Design the housing that joins a robot's forearm to its swinging wrist fork, holds two concentric drive shafts and encloses their bevel gears in grease; it sees 600 N m about the swing axis, and 300 are needed a year. With the crossing of forearm axis and swing axis as datum, the forearm's face lies 280 behind, with eight M10 threads on a 134 mm circle and an 8 mm pin on the same circle, 22.5° above the left; a shaft cartridge enters there and is carried on diameters of 62 at the rear and 54 near 150 behind, held by four M5 screws on a 73 mm circle through an 84 mm flange, which also centres the forearm. To the right, at 45, sits a bearing carrier with a 35 mm spigot and four M4 screws on a 45 mm circle; to the left, at 33, a 122 mm gear unit with seven M8 screws 45° apart on a 104 mm circle, none at the rear, and a 6 mm pin 50 from the swing axis, 22.5° below the front, all within a fork that is open from 47 right to 38 left and whose boss, at ±125°, comes within 51.6 of the forearm axis at 57 behind, where 8 mm buffers must stop it.

The fork leaves 85 mm of width, so the nose is 81 wide, from 45 right to 36 left, and the neck just behind it is slimmer still. A closed casting gives the most stiffness in that space: ductile iron, sand-cast lying down round one core.

The neck grows from about 76 × 88 mm behind the nose to 112 mm at the rear flange, following the bending moment. A 57 mm core leaves the neck a wall of about 7 mm at its thinnest side. Under the rear of the gear unit's seat only 33 − 28.5 = 4.5 mm remain, so no screw goes in there; this spot is level with the forearm axis, where the 600 N m bend the housing least.

The cartridge gets two seats, 62 mm at the rear face and 54 mm at 140 to 164 behind. Both are bored in line from the rear, so the cartridge is held a second time about half way to the gears.

On the left, a 144 mm flange has a 122 mm seat 3 deep for the gear unit, with a 56 mm gear room behind it. Two pads, 43 above and below the axis, carry the buffers: 43 + 8 = 51, so the boss touches just past 125°. A plugged port in front fills the room with grease.

The model, in CadQuery:

```python
"""Wrist housing. From the crossing of the two axes, x runs forward, y to the left and z up; J5 is the swing axis.
NOSE_LEFT and NOSE_RIGHT are named as seen from the front: they are the brief's right and left."""

import math
import cadquery as cq

METRIC = {4: (0.7, 3.3, 4.5), 5: (0.8, 4.2, 5.5), 6: (1, 5, 6.6), 8: (1.25, 6.8, 9), 10: (1.5, 8.5, 11)}  # pitch, tapping drill, clearance hole
DRILL_POINT = 140
LEAD = 0.6  # lead-in chamfer of seats and spigots
DRAFT = 1.5
GAUGE_W = 5  # the blade that masters an axis: it enters a notch on each side of the joint only when the two are in line
DOWEL, SMALL_DOWEL = (8, 20), (6, 12)  # one in each flange clocks it, so that the notches hold for the links after a refit


def facing(way, x=0, y=0, z=0):
    """The plane through (x, y, z) whose normal is the named axis."""
    normal = tuple((-1 if way[0] == "-" else 1) * (way[1] == axis) for axis in "XYZ")
    return cq.Plane((x, y, z), (0, 1, 0) if way[1] == "X" else (1, 0, 0), normal)


ABOUT_X = facing("+X")
ABOUT_Y = facing("+Y")


def polar(r, angle):
    return r * math.cos(math.radians(angle)), r * math.sin(math.radians(angle))


def ring(count, circle, start=0):
    return [polar(circle / 2, start + 360 * k / count) for k in range(count)]


def outline(sketch, points):
    """Draws a closed line through corners (x, y), or (x, y, radius) where they are rounded. The first one is sharp."""
    spots = [cq.Vector(p[0], p[1]) for p in points]
    sketch = sketch.moveTo(*points[0])
    for k in range(1, len(points)):
        here = spots[k]
        if len(points[k]) == 2:
            sketch = sketch.lineTo(here.x, here.y)
            continue
        r = points[k][2]
        back, on = (spots[k - 1] - here).normalized(), (spots[(k + 1) % len(spots)] - here).normalized()
        half = back.getAngle(on) / 2
        start, end = here + back * (r / math.tan(half)), here + on * (r / math.tan(half))
        middle = here + (back + on).normalized() * (r / math.sin(half) - r)
        sketch = sketch.lineTo(start.x, start.y).threePointArc((middle.x, middle.y), (end.x, end.y))
    return sketch.close()


def turn(profile, on):
    """Revolves a profile of (radius, height) corners round the normal of a plane."""
    meridian = cq.Workplane(cq.Plane(on.origin, on.xDir, -on.yDir))
    return outline(meridian, profile).revolve(360, (0, 0, 0), (0, 1, 0))


def seat(on, d, depth, lead=LEAD):
    """A round, flat-bottomed bore with a lead-in, entering the plane "on" at its origin."""
    r = d / 2
    mouth = [(r + lead, 0), (r, -lead)] if lead else [(r, 0)]
    return turn([(0, 0), *mouth, (r, -depth), (0, -depth)], on)


def blind_holes(on, spots, d, depth, pilot, past):
    """Like holes that enter the plane "on" against its normal; the drilled pilot runs on past their depth."""
    bottom = depth + past
    tip = pilot / 2 / math.tan(math.radians(DRILL_POINT / 2))
    profile = [(0, 0), (d / 2, 0), (d / 2, -depth), (pilot / 2, -depth), (pilot / 2, -bottom), (0, -bottom - tip)]
    cutter = turn(profile, cq.Plane.XY()).val()
    return cq.Workplane(on).pushPoints(spots).eachpoint(lambda spot: cutter.moved(spot), True)


def tapped(on, spots, size, depth):
    pitch, pilot, _ = METRIC[size]
    return blind_holes(on, spots, size, depth, pilot, 2 * pitch)


def dowel_hole(on, spots, dowel=DOWEL):
    """Takes half of a dowel."""
    return blind_holes(on, spots, dowel[0], dowel[1] / 2 + 0.5, dowel[0] - 0.2, 1.5)


def section(x, y0, y1, z0, z1, n):
    """The outline across X at x, widest at z = 0 and drafted from there. n: 2 is an ellipse, 6 nearly square."""
    y, half, edges = (y0 + y1) / 2, (y1 - y0) / 2, []
    for high in (z1, z0):
        lean = min(math.tan(math.radians(DRAFT)) * abs(high), 0.6 * half)
        turns = [k * math.pi / 400 for k in range(401)]
        rise = [abs(math.sin(t)) ** (2 / n) if 0 < k < 400 else 0 for k, t in enumerate(turns)]
        fine = [cq.Vector(x, y + (half - lean * r) * math.copysign(abs(math.cos(t)) ** (2 / n), math.cos(t)), high * r) for t, r in zip(turns, rise)]
        run = [0]
        for a, b in zip(fine, fine[1:]):
            run.append(run[-1] + (b - a).Length)
        points = [fine[0]]
        for k in range(1, 12):
            s = run[-1] * k / 12
            i = max(j for j, length in enumerate(run) if length <= s)
            points.append(fine[i] + (fine[i + 1] - fine[i]) * ((s - run[i]) / (run[i + 1] - run[i])))
        points.append(fine[-1])
        ways = [cq.Vector(0, -lean, way * high).normalized() * (run[-1] / 12) for way in (1, -1)]
        edges.append(cq.Edge.makeSpline(points, tangents=ways, parameters=list(range(13)), scale=False))
    return cq.Wire.assembleEdges(edges)


def sections(rows, count):
    """Sections at even steps on smooth curves through rows (x, y0, y1, z0, z1, n), for a loft."""
    steps = [math.hypot(b[0] - a[0], max(abs(v - u) for u, v in zip(a[1:5], b[1:5]))) for a, b in zip(rows, rows[1:])]
    rates = [[(v - u) / h for u, v in zip(a, b)] for a, b, h in zip(rows, rows[1:], steps)]
    slopes = [rates[0], *([2 * p * q / (p + q) if p * q > 0 else 0 for p, q in zip(a, b)] for a, b in zip(rates, rates[1:])), rates[-1]]
    wires = []
    for i in range(count):
        s, k = i * sum(steps) / (count - 1), 0
        while k < len(steps) - 1 and s > steps[k]:
            s, k = s - steps[k], k + 1
        t, h = s / steps[k], steps[k]
        wires.append(section(*((1 + 2 * t) * (1 - t) ** 2 * a + t * (1 - t) ** 2 * h * p + t * t * (3 - 2 * t) * b + t * t * (t - 1) * h * q
                               for a, b, p, q in zip(rows[k], rows[k + 1], slopes[k], slopes[k + 1]))))
    return wires


WRIST_L = 280
WRIST_FLANGE_D = 156
WRIST_FLANGE_T = 18
WRIST_SPOTS = ring(8, 134)
NOSE_LEFT, NOSE_RIGHT, NOSE_FLANGE_D = -45, 36, 144
NOSE = [(0, NOSE_LEFT), (39, NOSE_LEFT), (41, -30, 10), (46, -2, 14), (NOSE_FLANGE_D / 2, 22, 5), (NOSE_FLANGE_D / 2, NOSE_RIGHT), (0, NOSE_RIGHT)]
WRIST_ROWS = [(-WRIST_L + 10, -56, 56, -56, 56, 2), (-200, -52, 50, -53, 53, 2.2), (-140, -45, 41, -48, 48, 2.4), (-95, -40, 36.5, -44, 44, 2.6), (-10, -38, 35, -40, 40, 2.6)]
WRIST_CORE_D = 57
WRIST_REAR = facing("-X", -WRIST_L)
CARTRIDGE_FRONT_X, CARTRIDGE_FRONT_DEPTH, CARTRIDGE_FRONT_CORE = -166, 28, 50  # a second seat, half way to the gears, bored in line with the first
J5_FACE = NOSE_RIGHT - 3
J5_CARRIER_SPOTS = [polar(52, angle) for angle in range(-135, 136, 45)]
J5_RIM_PLANE, J5_PLANE = facing("+Y", 0, NOSE_RIGHT), facing("+Y", 0, J5_FACE)
NOSE_ROOM_D, NOSE_ROOM_DEPTH = 56, 53
TRUNNION_SPIGOT, TRUNNION_SPOTS = 35, ring(4, 45, 45)
TRUNNION_PLANE = facing("-Y", 0, NOSE_LEFT)
NOSE_PLUG = facing("+X", 49, -12)
NOSE_NOTCH_R, NOSE_NOTCH_DEPTH = 66, 6
PAD_D = 20
PAD_STUD = 7
PADS = [facing(way, -59, -10, z) for way, z in (("+Z", 43), ("-Z", -43))]
WRIST_BOLT_FACE, WRIST_BOLT_D = -WRIST_L + WRIST_FLANGE_T - 2, 117


def wrist_flange():
    """The rear flange, run along X from its machined face; its far face leans for draft."""
    length, slope = WRIST_FLANGE_T + 2, math.tan(math.radians(DRAFT))
    wedge = (
        cq.Workplane("XZ", origin=(-WRIST_L, 200, 0))
        .polyline([(0, -200), (length - 200 * slope, -200), (length, 0), (length - 200 * slope, 200), (0, 200)])
        .close()
        .extrude(400)
    )
    return cq.Workplane("YZ", origin=(-WRIST_L, 0, 0)).circle(WRIST_FLANGE_D / 2).extrude(length).intersect(wedge)


def wrist_skin():
    # the rounded edges are those where the arm runs into the nose
    skin = (
        cq.Workplane(obj=cq.Solid.makeLoft(sections(WRIST_ROWS, 14)))
        .union(turn(NOSE, ABOUT_Y))
        .edges(cq.selectors.BoxSelector((-80, -80, -80), (-5, 80, 80)))
        .fillet(14)
        .union(wrist_flange())
        .union(turn([(0, -16), (13, -16), (10, 0), (0, 0)], NOSE_PLUG))
    )
    for on in PADS:
        skin = skin.union(cq.Workplane(on).workplane(offset=-10).circle((PAD_D + 6) / 2).extrude(10, taper=10))
    return skin


def wrist_room():
    """The core, with prints through the rear flange and the J5 bore."""
    r, waist, start = WRIST_CORE_D / 2, CARTRIDGE_FRONT_CORE / 2, CARTRIDGE_FRONT_X
    end = start + CARTRIDGE_FRONT_DEPTH
    core = turn([(0, -WRIST_L - 50), (r, -WRIST_L - 50), (r, start), (waist, start + 5), (waist, end - 5), (r, end), (r, -24, 4), (20, -12), (0, -12)], ABOUT_X)
    room = NOSE_ROOM_D / 2 - 3
    return core.union(turn([(0, -17), (room, -17, 4), (room, NOSE_RIGHT + 40), (0, NOSE_RIGHT + 40)], ABOUT_Y))


bolt_room = (
    cq.Workplane("YZ", origin=(WRIST_BOLT_FACE, 0, 0))
    .circle((WRIST_FLANGE_D + 2) / 2)
    .circle(WRIST_BOLT_D / 2)
    .extrude(6)
)
part = wrist_skin().cut(wrist_room()).cut(bolt_room)

# seats
part = (
    part.cut(seat(WRIST_REAR, 62, 40))
    .cut(seat(facing("-X", CARTRIDGE_FRONT_X), 54, CARTRIDGE_FRONT_DEPTH, 0))
    .cut(seat(J5_RIM_PLANE, 122, NOSE_RIGHT - J5_FACE))
    .cut(seat(J5_PLANE, NOSE_ROOM_D, NOSE_ROOM_DEPTH))
    .cut(seat(TRUNNION_PLANE, TRUNNION_SPIGOT, J5_FACE - NOSE_ROOM_DEPTH - NOSE_LEFT))
)

# holes
part = (
    part.cut(cq.Workplane(WRIST_REAR).pushPoints(WRIST_SPOTS).circle(METRIC[10][2] / 2).extrude(-WRIST_FLANGE_T))
    .cut(dowel_hole(WRIST_REAR, [polar(67, -22.5)]))
    .cut(tapped(WRIST_REAR, ring(4, 73, 45), 5, 12))
    .cut(tapped(J5_PLANE, J5_CARRIER_SPOTS, 8, 15))
    .cut(dowel_hole(J5_PLANE, [polar(50, 22.5)], SMALL_DOWEL))
    .cut(tapped(TRUNNION_PLANE, TRUNNION_SPOTS, 4, 9))
    .cut(cq.Workplane(NOSE_PLUG).circle(10 / 2).extrude(-23))
)
for on in PADS:
    part = part.cut(tapped(on, [(0, 0)], 6, PAD_STUD + 1))

# mastering notch: it runs outward to beyond the rim
notch_start, notch_end = NOSE_NOTCH_R, NOSE_FLANGE_D / 2 + 1.5 * GAUGE_W
notch = (
    cq.Workplane(J5_RIM_PLANE)
    .center(0, -(notch_start + notch_end) / 2)
    .slot2D(notch_end - notch_start, GAUGE_W, 90)
    .extrude(-NOSE_NOTCH_DEPTH)
)

result = part.cut(notch)
```
